To vent a sample carrier, an air-driven pin pushes open a small sprung valve in it; each instrument has two, so 400 a year. The pin works in a vertical cylinder of 10 mm bore, 13.5 mm deep, closed on top by a flat plate, which is the datum. A 3.1 mm hole leads on down from the cylinder's floor. Air at 4 bar drives the pin down, and a spring of 8.6 mm outside and 7 mm inside diameter, 8.5 mm long when fitted on the floor, returns it with 10 to 15 N. The valve's head lies 20.9 mm below the datum; it must open by about 1 mm and can move 1.4. At rest the tip must not stand more than 0.5 mm below a soft gasket whose face is 19 mm down. An O-ring of 7 x 1.5 mm seals it.

Piston, stop and stem are one turned piece, so nothing can come loose above a sample. Stainless 303 turns well and doesn't rust in damp air.

The piston is 9.92 mm in diameter and 5 mm long. Its groove is 7.5 mm at the root, which squeezes the 1.5 mm ring to 1.25. Four bar on the bore gives 31 N, twice the spring's greatest force.

Below the piston a 5 mm neck runs inside the spring and ends 11 mm down. It meets the cylinder's floor after 2.5 mm, so the stroke is set by the pin itself and the valve is never driven to its end. The 3 mm stem ends at 19.4 mm: 0.4 mm out of the gasket at rest, and 21.9 mm down when driven, which opens the valve by 1.0 mm.

Stem, neck, piston and groove are turned in one chucking and so run true; then the top is faced.

The part in CadQuery (millimetres):

```python
"""Vent pin."""

import cadquery as cq

PLATE = (132, 90, 16)
GASKET = (126, 84, 3)
VENT_BORE = 10
VENT_DEEP = 13.5
VENT_STROKE = 2.5
VENT_PISTON = 5
VENT_NECK = 5
VENT_STEM = 3
VENT_TIP = 0.4  # the raised pin stands so far out of the gasket; on a sealed carrier its last 1 of stroke opens the valve
PISTON_RING = 7


def revolved(points):
    """A turned shape about z, from its radii and heights."""
    return cq.Workplane("XZ").polyline(points).close().revolve(360, (0, 0), (0, 1))


def vent_pin_profile():
    """From the piston's top down: the O-ring's groove, the neck that is its stop, and the stem."""
    r, root, neck, stem = VENT_BORE / 2 - 0.04, PISTON_RING / 2 + 0.25, VENT_NECK / 2, VENT_STEM / 2
    stop, tip = VENT_STROKE - VENT_DEEP, -VENT_TIP - PLATE[2] - GASKET[2]
    return [(0, 0), (r - 0.3, 0), (r, -0.3), (r, -1.5), (root, -1.5), (root, -3.5), (r, -3.5), (r, -VENT_PISTON), (neck, -VENT_PISTON),
            (neck, stop), (stem, stop), (stem, tip + 0.4), (stem - 0.4, tip), (0, tip)]


result = revolved(vent_pin_profile())
```
